A pull-up bar hangs between two square uprights, and this part joins each end of it to the upright's inner face. The bar is 31.75 mm steel tube with a 3 mm wall, and it meets the upright squarely.

Positions, measured down from the upper bolt:

- M16 bolts at 0 and 152.4 mm, with 44.5 mm washers on the bar's side.
- Bar axis at 57 mm, on the same vertical line.
- The upright's top end is 50.8 mm above the datum.

The upright is 76.2 mm wide with 6 mm corner radii. Somebody hanging close to one end puts the full 1,500 N on that joint. It must come apart with hand tools for delivery. Yearly need: 6,000, for use in damp garages.

The joint has to bolt to the upright but be permanent at the bar, so I make a flat plate and weld the bar to it. S235 welds well, and 6 mm plate is laser cut, tumbled, welded and then powder coated with the bar.

The upright's flat is 64.2 mm wide between its corner radii, so the plate is 64 mm wide and lies fully on it. At 200 mm long it runs 24 mm past each bolt centre. The bolt holes are 17 mm, with room for the coat.

Between the upper washer's edge and the bar there is 19 mm, enough for the weld bead and the nut. A 3 mm fillet all round the bar has about 100 × 2.1 mm of throat, so 1,500 N shears it at only 7 N/mm²; the bending that the bar adds is to be tested. An 8 mm hole inside the bar's outline vents the tube while its second end is welded.

CAD program (FreeCAD, mm):

```python
"""Bar plate."""

import FreeCAD as App
import Part
from FreeCAD import Vector

INCH = 25.4
BOLT_HOLE = 17
SIDE_ROW = [k * INCH for k in (*range(7, 68, 6), *range(70, 89, 3))]
SIDE_PITCH = SIDE_ROW[1] - SIDE_ROW[0]
PLATE = 6
BAR_DROP = 57
VENT_D = 8
BAR_PLATE, CORNER_R = (200, 64), 4

length, width = BAR_PLATE
plate = Part.makeBox(
    length, width, PLATE, Vector(SIDE_PITCH / 2 - length / 2, -width / 2, 0)
)
corners = [e for e in plate.Edges if e.BoundBox.ZLength > PLATE / 2]
plate = plate.makeFillet(CORNER_R, corners)

holes = [
    Part.makeCylinder(d / 2, PLATE + 2, Vector(x, 0, -1))
    for x, d in (
        (0, BOLT_HOLE),
        (SIDE_PITCH, BOLT_HOLE),
        (BAR_DROP, VENT_D),  # vents the bar for welding
    )
]

result = plate.cut(holes)
Part.show(result)
```
